A short rod links a gripper's piston to three levers spaced round it, and slides 8.3 mm in a 10 mm bore with a 10 × 1.5 mm O-ring. Each lever ends in a rounded nose, 3.5 mm high and 3 mm wide, that the rod must carry up and down while the nose rocks and slides in and out. Taking the noses' centre height on the rod as zero, they come within 1.84 mm of the axis. The piston seats at 14.95 above, in a socket 10 mm across, and an M3 screw holds it; air must not leak past that screw. There is 4.85 mm of room below zero. The piston pulls with 289 N and pushes with 344 N. It must be possible to hold the rod while the screw is tightened. 1,000 a year.

One groove all the way round serves all three noses and needs no angular alignment. It is 3.65 mm wide, which gives the noses 0.15 mm of play, and it leaves a 3.4 mm neck that they clear by 0.14 mm. The neck carries the full pull: 289 / 9.1 mm² = 32 MPa. Radii of 0.5 mm ease its corners.

The noses rub on the groove's flanks and the seal on the shaft. So the rod is turned from 420 stainless, induction-hardened round the groove and ground to 9.96 mm.

The lower collar ends 4.3 mm under the groove's centre, inside the room given. A slot across it, 1.2 mm wide, takes a screwdriver. The upper end has the M3 thread, 7 mm deep, with a recess of 6 mm round it for a small O-ring under the piston.

The model, in FreeCAD:

```python
"""Rod."""

import FreeCAD as App
import Part
from FreeCAD import Vector

PITCH = {2: 0.4, 2.5: 0.45, 3: 0.5, 4: 0.7, 5: 0.8}
LEAD_IN = 0.3
EDGE = 0.2
JAW_HOUSING_H = 15
PISTON_STROKE = 8.3
PIVOT_Z = 21.5
NOSE_D = 3.5
PISTON_CUP = 2.6
SOCKET_D, SOCKET_DEPTH = 10, 1
ROD_D, ROD_COLLAR = SOCKET_D - 0.04, 4.3  # its lower end, from the middle of the groove
ROD_GROOVE_D, ROD_GROOVE_W, ROD_GROOVE_R = 3.4, NOSE_D + 0.15, 0.5
ROD_SEAL_D, ROD_SEAL_DEPTH, ROD_THREAD = 6, 0.75, 7
ROD_SLOT_W, ROD_SLOT_DEPTH = 1.2, 1
CARRIER_H = 16.3
PISTON_LOW_Z = JAW_HOUSING_H + CARRIER_H - PISTON_CUP
ROD_TOP = PISTON_LOW_Z + PISTON_CUP + SOCKET_DEPTH - PIVOT_Z + PISTON_STROKE / 2


def drill(d, depth, z):
    return Part.makeCylinder(d / 2, depth, Vector(0, 0, z - depth))


def core_depth(size, thread):
    return thread + 2.5 * PITCH[size]


def tap(size, thread, z):
    core = drill(size - PITCH[size], core_depth(size, thread), z)
    return core.fuse(drill(size, thread, z))


r, flank = ROD_D / 2, ROD_GROOVE_W / 2
section = [(0, -ROD_COLLAR), (r - LEAD_IN, -ROD_COLLAR), (r, LEAD_IN - ROD_COLLAR), (r, -flank - EDGE), (r - EDGE, -flank), (ROD_GROOVE_D / 2, -flank),
           (ROD_GROOVE_D / 2, flank), (r - EDGE, flank), (r, flank + EDGE), (r, ROD_TOP - 2 * LEAD_IN), (r - LEAD_IN, ROD_TOP), (0, ROD_TOP)]
profile = Part.Face(Part.makePolygon([Vector(x, 0, z) for x, z in section + section[:1]]))
rod = profile.revolve(Vector(0, 0, 0), Vector(0, 0, 1), 360)

groove_corners = [e for e in rod.Edges
                  if isinstance(e.Curve, Part.Circle) and abs(e.Curve.Radius - ROD_GROOVE_D / 2) < 1e-4]
rod = rod.makeFillet(ROD_GROOVE_R, groove_corners)

rod = rod.cut(tap(3, ROD_THREAD, ROD_TOP))
rod = rod.cut(drill(ROD_SEAL_D, ROD_SEAL_DEPTH, ROD_TOP))

# a screwdriver holds it here while the piston is tightened
slot = Part.makeBox(2 * ROD_D, ROD_SLOT_W, ROD_SLOT_DEPTH, Vector(-ROD_D, -ROD_SLOT_W / 2, -ROD_COLLAR))
rod = rod.cut(slot).removeSplitter()

result = rod
Part.show(result)
```
